Design the air inlet of a cabinet filter fan. It sheds splashes, holds the filter mat down and tips open for a mat change. Origin: fan axis, at the collar's back; +z to the room, y up; mm.

- Front: 320 square, face at z 6.5. Collar: 307 square, front at z 4, open there to y ±141.9. Tray floor behind it at z −28.
- Side bands: edges at x ±139 at mid-height, an arc to ±124.5 at y ±147, then straight; backs at z 4.5.
- Pivot seats: 3.9 wide, at y −156.9, z 3.4, with room to x ±129.1.
- Frame bars: y ±132.5 to ±136.5, z −9.5 to −3. The upper one can hold a catch.
- Mat: front face at z −9.5.
- Badge: 29 x 8, at y 152.

It should open at least 30° and stop there, with a pull of 10 to 30 N at the top. Air: 450 m³/h. 10,000 a year.

Splash protection and a simple mould pull against each other. Thirteen blades at 21 mm pitch rise inward at 50°. Between one blade's crest and the next one's foot, 0.9 mm stays clear, so a straight-pull mould can shut off there in a zigzag. PC-ABS V0 suits the sprung parts.

All blades but the top one end at z −9.5 and press on the mat. Two spines tie them together from behind.

Pins 3.6 mm across form the hinge. The lower edge is rounded about them at 3.1 mm, so it swings clear of the collar. At the top, two tongues with 1.3 mm bumps click behind the frame's bar; the pull is estimated at 17 to 27 N and needs a test.

At 35°, lugs on two stays meet the backs of the side bands, with a lap of 1.5 mm. Forced further, their sloped flanks cam past. Pads behind the lower rail lead the pivot load into the cheeks.

The model, in build123d:

```python
"""Grille."""

from math import radians, tan
from build123d import *

wall = 2
draft, slight = 1, 0.5  # slight: where faces slide past each other
front, front_t, corner, edge_r = 320, 6.5, 6, 1.5
back = front_t - wall  # back of the face plates
seam_mid, seam_end, seam_gap = 139, 124.5, 0.6  # half widths at the curved joint
seam_y = 147  # beyond it the joint runs straight, so that the grille swings clear
seam_r = (seam_y**2 + (seam_mid - seam_end) ** 2) / (2 * (seam_mid - seam_end))
bar_in = 132.5
bar_out = 136.5
bar_z = -3
blades, blade_pitch, blade_y = 13, 21, -124  # blade_y: lower edge of the lowest
blade_slope, blade_land, blade_foot, blade_z = 50, 1, 1.5, -9.5
shut_off = 0.9  # clear height between blades, for a straight pull
rail_y, cheek_t = 139.5, 1.5  # rail_y: inner edge of the rails
spine_x, spine_t, spine_z, rail_rib_y = 45, 1.4, -12.5, 155  # ribs behind the blades and the top rail
badge_w, badge_h, badge_y, badge_rim, badge_rise, badge_sink = 33, 12, 152, 1.5, 1.5, 1
pin_d, pin_l, pivot_in = 3.6, 4, 3.1  # pivot_in: from the face and from the lower edge
pivot_y, pivot_z = pivot_in - front / 2, front_t - pivot_in
opening, stay_r, stay_t, stay_root, stay_z = 35, (41, 49), 4.4, -100, -27.5  # the stays' lugs stop it on the side bands
lug_in, lug_out, lug_ramp = 128, (131.5, 132.7), 2.1  # a lug laps the band by 1.5; forced, it cams past, and its long ramp clicks it back
lug_foot, lug_crest = -0.4, 1  # depths behind the band at which its cam begins and ends
pad_x, pad_t, pad_z = 108, 0.3, 2.5  # pads behind the lower rail
detent_x, detent_w, detent_t, detent_bump = 114, 16, 1.6, 1.3  # near the ends of the top bar, where it is stiff
rest = 0.5
collar_t = back - rest
UP = (Align.CENTER, Align.CENTER, Align.MIN)


def slope(angle):
    return tan(radians(angle))


def facing(z0, z1):
    """The plane at z0 that looks toward z1."""
    return Plane((0, 0, z0), x_dir=(1, 0, 0), z_dir=(0, 0, z1 - z0))


def prism(points, x0, x1):
    """A section of (y, z) points, drawn out from x0 to x1."""
    with BuildPart() as p:
        with BuildSketch(Plane.YZ.offset(x0)):
            with BuildLine():
                Polyline(points, close=True)
            make_face()
        extrude(amount=abs(x1 - x0), dir=(x1 - x0, 0, 0))
    return p.part


def leaf(points, x, width):
    """A section of (y, z) points, drawn out to both sides of x, with draft toward the back."""
    z0, z1 = max(z for y, z in points), min(z for y, z in points)
    with BuildPart() as p:
        with BuildSketch(facing(z0, z1)):
            with Locations((x, 0)):
                Rectangle(width, 2 * front)
        extrude(amount=z0 - z1, taper=slight + 0.1)
        add(prism(points, x - width, x + width), mode=Mode.INTERSECT)
    return p.part


def plate(size, clip, z0, z1):
    """A square with clipped corners, drafted from z0 toward z1."""
    with BuildPart() as p:
        with BuildSketch(facing(z0, z1)) as s:
            Rectangle(size, size)
            chamfer(s.vertices(), clip)
        extrude(amount=abs(z1 - z0), taper=draft)
    return p.part


def peg(d, z0, z1, taper=2):
    """A round boss or core, d across at z0 and drafted toward z1."""
    with BuildPart() as p:
        with Locations(facing(z0, z1)):
            Cone(d / 2, d / 2 - abs(z1 - z0) * slope(taper), abs(z1 - z0), align=UP)
    return p.part


def lens(inset, z0, z1):
    """The room between the side bands, less inset a side at z0, and drafted toward z1."""
    with BuildPart() as p:
        with Locations((0, 0, (z0 + z1) / 2)):
            Box(front, front + 10, abs(z1 - z0))
        for side in (-1, 1):
            with Locations(Location((side * (seam_mid - seam_r), 0, 0), (0, 0, 90))):
                add(peg(2 * (seam_r - inset), z0, z1, slight), mode=Mode.INTERSECT)
        with BuildSketch(facing(z0, z1)):
            Rectangle(2 * (seam_end - inset), front + 10)
        extrude(amount=abs(z1 - z0), taper=slight)
    return p.part


def front_shell():
    """The face and its lip, which frame and grille share."""
    with BuildPart() as p:
        add(plate(front, corner, 0, front_t))
        fillet(p.faces().sort_by(Axis.Z)[-1].edges(), edge_r)
        add(plate(front - 2 * wall + 0.2, corner - 1, 0, back), mode=Mode.SUBTRACT)
    return p.part


def louvre_slots():
    """For each slot from the sill upward: the lower blade's front edge and crest, and the foot of the blade above."""
    feet = [(blade_y + k * blade_pitch, front_t - blade_foot) for k in range(blades)]
    lows = [-rail_y] + [y + blade_land for y, z in feet]
    tops = [y - shut_off for y, z in feet] + [rail_y - wall]
    slots = []
    for low, top, foot in zip(lows, tops, feet + [(rail_y, back)]):
        top = min(top, low + (front_t - blade_z) * slope(blade_slope))
        slots.append((low, (top, front_t - (top - low) / slope(blade_slope)), foot))
    return slots


def louvre_pockets():
    """The room in front of the blades and the room behind them, each drafted its own way at the cheeks."""
    slots, deep, end = louvre_slots(), stay_z, rail_y + 3
    rise = blade_foot * slope(blade_slope) + blade_land  # a blade's thickness, measured upright
    line = [(-end, deep), (-end, back), (-rail_y + wall * slope(blade_slope) - rise, back)]
    for low, (y, z), foot in slots:
        line += [(y - rise, z), (y, z), foot]
    with BuildPart() as ahead:
        add([prism([(low, front_t), crest, foot, (foot[0], front_t)], -front / 2, front / 2) for low, crest, foot in slots])
        add(lens(seam_gap + cheek_t, front_t, deep), mode=Mode.INTERSECT)
    with BuildPart() as behind:
        add(prism(line + [(end, back), (end, deep)], -front / 2, front / 2))
        add(lens(seam_gap + cheek_t + 0.2, deep, front_t), mode=Mode.INTERSECT)
    return ahead.part, behind.part


def stay_lug(depth):
    """Section of the lug on a stay, from its tip to this depth behind the side band when the grille is open."""
    near, far = stay_r
    points = [(near, -stay_t), (far, -stay_t), (far, -depth), (near, -depth)]
    return [tuple(Vector(pivot_y, pivot_z) + Vector(r, back - pivot_z + h).rotate(Axis.Z, -opening))[:2] for r, h in points]


def cheek_outline():
    """Rear edge of the grille's cheeks, notched for the frame's bars and drawn out into a stay at the foot."""
    end, notch, z = rail_y + 0.8, bar_in - 0.6, bar_z + 0.5
    top = [(notch - 0.2, blade_z), (notch, z), (end - 0.2, z), (end, back)]
    return [(-y, z) for y, z in reversed(top)] + stay_lug(lug_foot)[:3] + [(stay_root, blade_z)] + top


outline = lens(seam_gap - (front_t - stay_z) * slope(slight), stay_z, front_t)
with BuildPart() as p:
    add(front_shell())
    # The lower edge is a bead, rounded about the pivots so that it swings clear of collar and cabinet
    add(prism([(-front, 0), (0, 0), (0, back), (pivot_y, back), (pivot_y, front_t), (-front, front_t)], -front, front), mode=Mode.SUBTRACT)
    with BuildSketch(Plane.YZ):
        with Locations((pivot_y, pivot_z)):
            Circle(pivot_in)
            Rectangle(pivot_in, pivot_in, align=(Align.MAX, Align.MIN), mode=Mode.INTERSECT)
            Rectangle(wall, pivot_in, align=Align.MIN)
    extrude(amount=front / 2, both=True)
    # Rails and cheeks, cut to the curve of the side bands; a rib stiffens the top rail, by which the grille is pulled
    with BuildSketch(Plane.XY.offset(back)):
        with Locations((0, rail_rib_y)):
            Rectangle(front, spine_t)
    extrude(amount=-back, taper=draft)
    add(prism(cheek_outline(), -front / 2, front / 2))
    add(outline, mode=Mode.INTERSECT)
    # Blades, tied together from behind by two spines that also hold the mat
    ahead, behind = louvre_pockets()
    add(behind, mode=Mode.SUBTRACT)
    end, z = bar_in, front_t - blade_foot / 2
    add([leaf([(-end, z), (4 - end, spine_z), (end - 4, spine_z), (end, z)], x, spine_t) for x in (-spine_x, spine_x)])
    add(ahead, mode=Mode.SUBTRACT)
    # Pads at the ends of the lower rail, deeper under the sill, lead the pivots' load into the cheeks
    section = [(pivot_y, back + 1), (pivot_y, back - pad_t), (-rail_y - 1.5, back - pad_t), (-rail_y - 0.9, pad_z), (3 - rail_y, pad_z), (-rail_y, back + 1)]
    add([prism(section, side * pad_x, side * front / 2) & outline for side in (-1, 1)])
    # Badge seat, and the pad behind it that stops the grille on the collar
    with BuildSketch(Plane.XY.offset(front_t)):
        with Locations((0, badge_y)):
            Rectangle(badge_w, badge_h)
    extrude(amount=badge_rise, taper=3)
    with BuildSketch(Plane.XY.offset(front_t + badge_rise), Plane.XY.offset(back)) as seat:
        with Locations((0, badge_y)):
            Rectangle(badge_w - 2 * badge_rim, badge_h - 2 * badge_rim)
    pad, pocket = seat.sketch.faces().sort_by(Axis.Z)
    extrude(pad, amount=collar_t - back, taper=10)
    extrude(pocket, amount=-badge_rise - badge_sink, taper=3, mode=Mode.SUBTRACT)
    # Notches in the top blade's crest, through which the mould reaches the detents
    low, tip = bar_out - detent_bump, blade_z - 3.5
    with GridLocations(2 * detent_x, 0, 2, 1):
        add(leaf([(low - 0.5, back), (rail_y, back), (rail_y, bar_z), (low - 0.4, bar_z)], 0, detent_w + wall), mode=Mode.SUBTRACT)
    with BuildPart():
        # Pivot pin, and the stay's lug
        with Locations(Location((seam_end, pivot_y, pivot_z), (0, 90, 0))):
            Cylinder(pin_d / 2, 2 * pin_l)
        for depth, ramp in ((lug_foot, lug_ramp), (lug_crest, 0), (stay_t, lug_ramp)):
            with BuildSketch(Plane(Location((0, pivot_y, pivot_z), (-opening, 0, 0))).offset(back - pivot_z - depth)):
                Polygon((lug_in, stay_r[0]), *[(x - ramp, r) for x, r in zip(lug_out, stay_r)], (lug_in, stay_r[1]), align=None)
        loft(ruled=True)
        # Detent, whose bump clicks behind the frame's top bar: 50 degrees to hold, 30 to close
        add(leaf([(rail_y, back), (bar_out + 0.15, blade_z + 0.1), (low, blade_z - 1.1), (low, blade_z - 1.3), (bar_out + 0.1, tip),
                  (bar_out + 1, tip), (rail_y + detent_t, back)], detent_x, detent_w))
        mirror(about=Plane.YZ)

result = p.part
```
